A braking resistor in a pump controller can reach 160 C in a fault. Design the shield that keeps its heat off wiring and case walls and leads it to the rear fan. x counts from the case's front, y from the resistor's centreline, z from the floor; mm.

Resistor case: x 240.5 to 375.5, y ±40, z 10.8 to 50.8. Floor studs M3: x 255 and 360, y ±55.5. Rear panel: inner face x 393.5, with a 76 fan opening centred at y −5, z 62.8. A line filter's side lies at y −62.

A shelf of up to 2 kg has its underside at z 71.8 and ends at x 272; it must find a rest here when its screws are out.

Cables need tying at (288, 15), (305, −3) and (335, −5) on top, and at x 340, z 47 on both sides. Quantity: 1,500 yearly.

The shield is a hat section over the resistor, open at both ends so that the fan pulls air through it. Galvanised DX51D sheet, 1.21 mm, stands 160 C and needs no paint. It is punched, then the feet are folded first and the walls after.

It is 96 mm wide outside. That leaves 6.8 mm of air on each side of the resistor, and 19 mm above it. The length of 151 mm runs from the resistor's front end to 1.5 mm short of the rear panel, so little air leaks in between.

The roof's top is 71 mm above the floor, 0.8 mm under the shelf, which settles on it when loose. The feet reach 13 mm out, with 3.4 mm holes for the studs, and stop 1 mm short of the filter.

Five bridges, 20 x 5 mm and raised 3.5 mm, are pressed out of roof and walls where the cables are tied.

The model, in CadQuery:

```python
"""Brake duct. A hat section, the underside of its roof on z = 0."""

import cadquery as cq

T = 1.21
BEND_R = 1.2
CLEAR = {3: 3.4, 4: 4.5}  # clearance holes by thread
SIDES = (-1, 1)
BRIDGE = (20, 5, 3.5)
DUCT_X, DUCT_L, DUCT_W, DUCT_STUD_XS = 241, 151, 96, (255, 360)
STAND_H, STAND_FOOT, STAND_HOLE = 71, 13, 7.5  # height to the roof's top, where the loose shelf rests; foot's reach and hole's distance from the wall
DUCT_HOLES = [(x, side * (DUCT_W / 2 + STAND_HOLE)) for x in DUCT_STUD_XS for side in SIDES]
ROOF_BRIDGES, WALL_BRIDGE = [((288, 15), 90), ((305, -3), 90), ((335, -5), 0)], (340, 24)  # place and angle; x and depth


def bridge():
    span, band, rise = BRIDGE
    return (
        cq.Workplane("XZ")
        .polyline([(-span / 2, 0), (span / 2, 0), (span / 2 - rise, rise), (rise - span / 2, rise)])
        .close()
        .extrude(band / 2, both=True)
    )


def raise_forms(body, form, places):
    """Each place lies on the face from which the form rises."""
    for place in places:
        body = body.union(form.val().moved(place))
        body = body.cut(form.val().moved(place * cq.Location((0, 0, -T))))
    return body


DUCT_BRIDGES = [cq.Location((*at, T), (0, 0, angle)) for at, angle in ROOF_BRIDGES]
DUCT_BRIDGES += [
    cq.Location(cq.Plane((WALL_BRIDGE[0], side * DUCT_W / 2, T - WALL_BRIDGE[1]), (0, 0, 1), (0, side, 0)))
    for side in SIDES
]

wall, foot = DUCT_W / 2, 1.5 * T - STAND_H  # outside of the wall, middle of the foot
half = [(wall, T), (wall, foot + T / 2), (wall + STAND_FOOT, foot + T / 2)]
half += [(wall + STAND_FOOT, foot - T / 2), (wall - T, foot - T / 2), (wall - T, 0)]


def is_bend(edge):
    return abs(edge.Center().y) < wall + STAND_FOOT / 2


def is_inside(edge):
    return foot < edge.Center().z < T / 2


duct = (
    cq.Workplane("YZ")
    .workplane(offset=DUCT_X)
    .polyline(half + [(-y, z) for y, z in half[::-1]])
    .close()
    .extrude(DUCT_L)
)
duct = duct.edges("|X").filter(lambda e: is_bend(e) and is_inside(e)).fillet(BEND_R)
duct = duct.edges("|X").filter(lambda e: is_bend(e) and not is_inside(e)).fillet(BEND_R + T)
duct = duct.copyWorkplane(cq.Workplane("XY")).pushPoints(DUCT_HOLES).hole(CLEAR[3])

result = raise_forms(duct, bridge(), DUCT_BRIDGES)
```
